A robot's body needs an upright support at each end of its battery, for a motor controller and for one end of an electronics shelf. One design should serve both ends; 120 a year. Datum: the battery's centre in plan, and the floor.

- Battery: 220 x 360, lifted out straight up.
- Controller, 0.95 kg: its back lies in a plane 198 from the centre and gives off its heat there. Four M4 screws on 216 x 70, centred 102 above the floor.
- Main fuse, rear end only, in the same plane: two M4 screws 76 apart, 34 above the floor.
- Shelf, about 3 kg with its units: stands on rubber mounts with M4 studs at x = ±124, 176 from the centre, seated 177 above the floor.
- Floor threads M6 at x = ±124, 211 from the centre.
- Cables run along the side walls, so stay within 300 wide.
- Shock: 2 g along the robot.

The floor threads lie outside the controller's plane and the shelf mounts inside it. A Z-fold joins all three in one sheet: a foot outward, an upright web and a ledge inward.

I use 3 mm 5052 aluminium, laser-cut and left bare, because the web is also the controller's heat sink.

- The web is 270 wide. At 2 g, shelf and controller bend it at the foot with about 7.5 N m: spread over the full width, 7,500 / 405 mm³ = 19 MPa. But only two screws hold the foot. If just the 22 mm round each of them carries, it is 7,500 / 66 mm³ = 114 MPa. The sheet must therefore be of H32 temper, which yields at about 160 MPa.
- The ledge is 38 deep, but a notch 226 wide is cut from it, so the battery rises past with 3 mm to spare. Two ears remain, just where the mounts stand.
- Holes of 5.4 take pressed-in M4 nuts for controller, fuse and mounts, since nobody can hold a nut behind the web. The feet have 6.6 holes.
- Both ends get the fuse's holes, so there is only one part.
- The folded part is tumbled, because cables pass its upright edges.

The model, in FreeCAD:

```python
"""Bulkhead. Stands on z = 0 with its outer face on y = 0; the foot points outward and the ledge inward."""

import FreeCAD as App
import Part
from FreeCAD import Vector

TYRE_D = 330
AXLE_Z = TYRE_D / 2
BEAM_H = 60
PLATE = 3
FLOOR_Z = AXLE_Z + BEAM_H / 2
FLOOR_TOP = FLOOR_Z + PLATE
BATTERY = (220, 360, 150)
BULKHEAD_W, BULKHEAD_Y, BULKHEAD_H, BULKHEAD_FOOT, BULKHEAD_LEDGE = 270, 198, 177, 22, 38
BULKHEAD_SCREW = (124, 211)
DRIVER_Z = 300
DRIVER_SCREWS = (216, 70)
FUSE_Z = 232
FUSE_SCREWS = 76
MOUNTS = (124, 176)
CLEAR = {2: 2.4, 3: 3.4, 4: 4.5, 5: 5.5, 6: 6.6, 8: 9}
CLINCH = {3: (4.2, 6.3, 1.5), 4: (5.4, 7.9, 2), 5: (6.4, 8.7, 2), 6: (8.7, 11, 4)}  # shank, body, height


def both(places):
    return [way * p for p in places for way in (1, -1)]


def grid(x, y):
    return [(a * x / 2, b * y / 2) for a in (-1, 1) for b in (-1, 1)]


def fillet_at(shape, radius, places):
    """Fillet the edges along x that pass through the given (y, z) places."""
    middles = [Vector(0, y, z) for y, z in places]
    edges = [e for e in shape.Edges if any(e.CenterOfMass.distanceToPoint(m) < 1e-3 for m in middles)]
    return shape.makeFillet(radius, edges)


LEDGE_HOLES, DRIVER_HOLES = [(x, MOUNTS[1] - BULKHEAD_Y) for x in both(MOUNTS[:1])], [(x, DRIVER_Z - FLOOR_TOP + z) for x, z in grid(*DRIVER_SCREWS)]
FUSE_HOLES = [(x, FUSE_Z - FLOOR_TOP) for x in both([FUSE_SCREWS / 2])]

t = PLATE
section = [
    (BULKHEAD_FOOT, 0),
    (-t, 0),
    (-t, BULKHEAD_H - t),
    (-BULKHEAD_LEDGE, BULKHEAD_H - t),
    (-BULKHEAD_LEDGE, BULKHEAD_H),
    (0, BULKHEAD_H),
    (0, t),
    (BULKHEAD_FOOT, t),
]
outline = Part.makePolygon([Vector(-BULKHEAD_W / 2, y, z) for y, z in section + section[:1]])
bulkhead = Part.Face(outline).extrude(Vector(BULKHEAD_W, 0, 0))

# folds with an inside radius of one thickness
bulkhead = fillet_at(bulkhead, t, [(0, t), (-t, BULKHEAD_H - t)])
bulkhead = fillet_at(bulkhead, 2 * t, [(-t, 0), (0, BULKHEAD_H)])

# the battery is lifted out through this notch
notch_x, notch_y = BATTERY[0] + 6, BATTERY[1] + 6
notch = Part.makeBox(notch_x, notch_y, BULKHEAD_H, Vector(-notch_x / 2, -BULKHEAD_Y - notch_y / 2, 0))
notch = notch.makeFillet(4, [e for e in notch.Edges if abs(e.BoundBox.ZLength - BULKHEAD_H) < 1e-3])
bulkhead = bulkhead.cut(notch)

holes = [Part.makeCylinder(CLEAR[6] / 2, t, Vector(x, BULKHEAD_SCREW[1] - BULKHEAD_Y, 0)) for x in both(BULKHEAD_SCREW[:1])]
holes += [Part.makeCylinder(CLINCH[4][0] / 2, BULKHEAD_H, Vector(x, y, 0)) for x, y in LEDGE_HOLES]
holes += [Part.makeCylinder(CLINCH[4][0] / 2, t, Vector(x, 0, z), Vector(0, -1, 0)) for x, z in DRIVER_HOLES + FUSE_HOLES]
for hole in holes:
    bulkhead = bulkhead.cut(hole)

result = bulkhead
Part.show(result)
```
